- Carries the motor-side bushes of two gear shafts and closes a greased gear room.
- Datum: outer face z = 0, motor axis at (0, 0). A motor spigot passes just outside, so nothing may stand above this face.
- Gear case: 73 mm bore, ledge at z = 5; tapped M3 holes at (±31, 0); 3 mm pin at radius 31, 210 degrees, 4 mm proud of the ledge.
- Two bushes at (−13.1, 11.7) and (9.3, 12.3): 8 mm shank, 4.5 mm long, 11 mm flange seated at z = 5. Up to 150 N radially and 12 N axially.
- Motor pinion, 8.1 mm across, passes through the centre.
- A 29.5 mm wheel turns about the first bush from z = 3.5 inward. A recess in it, 16 mm across and 3 mm deep, surrounds the bush.
- M3 pan heads are 5.6 mm across and 2.4 mm high.
- Yearly need: 6,000.

Because the wheel starts 1.5 mm below the ledge, a flat 5 mm plate would foul it. The cover is a dish instead: a 2.5 mm plate with a rim and bosses up to 5 mm. This leaves 1 mm in front of the wheel. The first bush's boss is 13 mm across at its top and fits inside the wheel's recess. Three ribs run from the second boss, clear of the wheel.

Die casting in A380 forms the hollow, bosses and ribs directly. The inner face, the spigot and the holes are then cut in one set-up, which keeps the bush seats true to the spigot.

The spigot is 72.96 mm, with 0.04 mm of play in its bore. It centres the cover, and the pin fixes its angle, so both shafts stand parallel. The screw heads sink into pockets 2.6 mm deep and stay below the outer face. The centre opening is 12 mm, almost 2 mm clear of the pinion all round.

CAD program (build123d, mm):

```python
"""Bearing cover."""

import functools
import math
from build123d import *

PILOT_D = 73
STOCK = 0.5  # on faces that are machined
BORE_STOCK = 0.4  # at the mouth of a cored hole
CORE_WEB = 1.5  # left at the end of a cored hole, and drilled out
SHORT_DRAFT = 4  # bosses, pins and pockets up to 10 deep
RIB_DRAFT = 8  # ribs and pockets up to 5 deep
ROOT_R = 1.2
LEAD_IN, SMALL_LEAD_IN = 0.4, 0.3
HELIX = 20  # the motor's shaft is the right-handed pinion of the first stage
MOTOR_TEETH = 10
FIRST_WHEEL = dict(module=0.6, teeth=45, shift=-0.4, face=8, backlash=0.05, helix=-HELIX)
FIRST_PINION = dict(module=0.7, teeth=12, shift=0.4, face=10, backlash=0.04)
SECOND_WHEEL = dict(module=0.7, teeth=52, shift=-0.4, face=8, backlash=0.05)
SECOND_PINION = dict(module=0.8, teeth=13, shift=0.3, face=12.5, backlash=0.04)
FINAL_WHEEL = dict(module=0.8, teeth=52, shift=-0.3, face=10, backlash=0.06)
RACK_PINION = dict(module=1.25, teeth=16, shift=0.2, face=16, backlash=0.08)


def pitch_r(gear):
    return gear["module"] * gear["teeth"] / 2 / math.cos(math.radians(gear.get("helix", 0)))


def polar(centre, radius, angle):
    return centre[0] + radius * math.cos(math.radians(angle)), centre[1] + radius * math.sin(math.radians(angle))


def bearing_to(a, b):
    return math.degrees(math.atan2(b[1] - a[1], b[0] - a[0]))


RACK_D = 20
RACK_MODULE = RACK_PINION["module"]
RACK_PITCH_LINE = RACK_D / 2 - RACK_MODULE  # from the bar's axis
RACK_Y = 7
SECOND_SHAFT_ANGLE = 69  # seen from the output shaft
MOTOR_CENTRES = pitch_r(FIRST_WHEEL) * (1 + MOTOR_TEETH / FIRST_WHEEL["teeth"])
FIRST_CENTRES = pitch_r(FIRST_PINION) + pitch_r(SECOND_WHEEL)
SECOND_CENTRES = pitch_r(SECOND_PINION) + pitch_r(FINAL_WHEEL)
OUTPUT_AT = (0, RACK_Y - RACK_PITCH_LINE - pitch_r(RACK_PINION) - RACK_PINION["shift"] * RACK_MODULE)
SECOND_AT = polar(OUTPUT_AT, SECOND_CENTRES, SECOND_SHAFT_ANGLE)
SECOND_OUT = math.hypot(*SECOND_AT)
SHAFT_SPREAD = math.degrees(math.acos((MOTOR_CENTRES**2 + SECOND_OUT**2 - FIRST_CENTRES**2) / (2 * MOTOR_CENTRES * SECOND_OUT)))
FIRST_AT = polar((0, 0), MOTOR_CENTRES, bearing_to((0, 0), SECOND_AT) + SHAFT_SPREAD)
COUNTERSHAFTS = [FIRST_AT, SECOND_AT]
BUSH_SEAT = 8
PIN_FREE = 3.03
M3_CLEAR = 3.4
COVER_T = 5
COVER_PLATE = 2.5
COVER_PLAY = 0.04
COVER_LAND_D, COVER_LAND = 72, 3  # behind the spigot
COVER_OPENING = 12  # for the motor's pinion
COVER_ROOM_D = 67  # inside the rim; the first wheel runs in this hollow
COVER_SCREW_R = 31
COVER_SCREWS = [(-COVER_SCREW_R, 0), (COVER_SCREW_R, 0)]
COVER_PIN_ANGLE = 210
COVER_PIN = polar((0, 0), COVER_SCREW_R, COVER_PIN_ANGLE)
COVER_BUSH_BOSS_D, COVER_BOSS_D = 13, 10.5
COVER_HEAD_D, COVER_HEAD_DEPTH = 7, 2.6
COVER_RIB_ANGLES = (50, -30, -80)  # from the second countershaft's boss, clear of the first wheel


def rise(depth, angle):
    return depth * math.tan(math.radians(angle))


def level(z):
    return Plane.XY.offset(z)


def edges_at(builder, axis, place):
    return builder.edges().filter_by_position(axis, place - 0.01, place + 0.01)


def turned(profile, at=(0, 0)):
    """A solid of revolution from (diameter, z) corners, about the upright through at."""
    with BuildPart(mode=Mode.PRIVATE) as body:
        with BuildSketch(Plane.XZ):
            Polygon(*[(d / 2, z) for d, z in profile], align=None)
        revolve(axis=Axis.Z)
    return body.part.moved(Location(at))


def core_pin(d, z0, z1, draft, at=(0, 0)):
    """A round core, d across at z0, that tapers toward z1."""
    return turned([(0, z0), (d, z0), (d - 2 * rise(abs(z1 - z0), draft), z1), (0, z1)], at)


def through_hole(d, z0, z1, at=(0, 0), leads=(LEAD_IN, 0)):
    """A bore from z0 up to z1 with a lead-in at either end."""
    low = [(d + 2 * leads[0], z0)] if leads[0] else []
    high = [(d + 2 * leads[1], z1)] if leads[1] else []
    return turned([(0, z0), *low, (d, z0 + leads[0]), (d, z1 - leads[1]), *high, (0, z1)], at)


def cover_opening_core():
    return core_pin(COVER_OPENING + 2 * rise(COVER_PLATE, RIB_DRAFT), 0, COVER_PLATE, RIB_DRAFT)


@functools.cache
def cover_casting():
    """The bearing cover as it leaves the die, which parts behind the spigot."""
    top = COVER_T + STOCK
    with BuildPart(mode=Mode.PRIVATE) as cover:
        add(core_pin(COVER_LAND_D, COVER_LAND, 0, SHORT_DRAFT))
        add(core_pin(PILOT_D + 2 * STOCK, COVER_LAND, top, SHORT_DRAFT))
        with BuildSketch(level(top)) as pockets:
            Circle(COVER_ROOM_D / 2)
            with Locations(*COUNTERSHAFTS):
                Circle(COVER_BUSH_BOSS_D / 2, mode=Mode.SUBTRACT)
            with Locations(*COVER_SCREWS, COVER_PIN):
                Circle(COVER_BOSS_D / 2, mode=Mode.SUBTRACT)
            with Locations(SECOND_AT):
                for angle in COVER_RIB_ANGLES:
                    Rectangle(PILOT_D, COVER_PLATE, rotation=angle, align=(Align.MIN, Align.CENTER), mode=Mode.SUBTRACT)
            fillet([v for v in pockets.vertices() if math.dist((v.X, v.Y), FIRST_AT) > COVER_BUSH_BOSS_D], ROOT_R)
        extrude(amount=COVER_PLATE - top, taper=RIB_DRAFT, mode=Mode.SUBTRACT)
        fillet(edges_at(cover, Axis.Z, COVER_PLATE), ROOT_R / 2)
        add(cover_opening_core(), mode=Mode.SUBTRACT)
        add([core_pin(COVER_HEAD_D, 0, COVER_HEAD_DEPTH, RIB_DRAFT, at) for at in COVER_SCREWS], mode=Mode.SUBTRACT)
        add([core_pin(BUSH_SEAT - 2 * BORE_STOCK, top, CORE_WEB, SHORT_DRAFT, at) for at in COUNTERSHAFTS], mode=Mode.SUBTRACT)
    return cover.part


spigot = PILOT_D - COVER_PLAY
with BuildPart() as cover:
    add(cover_casting())
    add(turned([(0, 0), (spigot, 0), (spigot, COVER_T - LEAD_IN), (spigot - 2 * LEAD_IN, COVER_T), (0, COVER_T)]), mode=Mode.INTERSECT)
    add([through_hole(BUSH_SEAT, 0, COVER_T, at, (0, LEAD_IN)) for at in COUNTERSHAFTS], mode=Mode.SUBTRACT)
    add([through_hole(M3_CLEAR, 0, COVER_T, at, (0, SMALL_LEAD_IN)) for at in COVER_SCREWS], mode=Mode.SUBTRACT)
    add(through_hole(PIN_FREE, 0, COVER_T, COVER_PIN, (0, SMALL_LEAD_IN)), mode=Mode.SUBTRACT)

result = cover.part
```
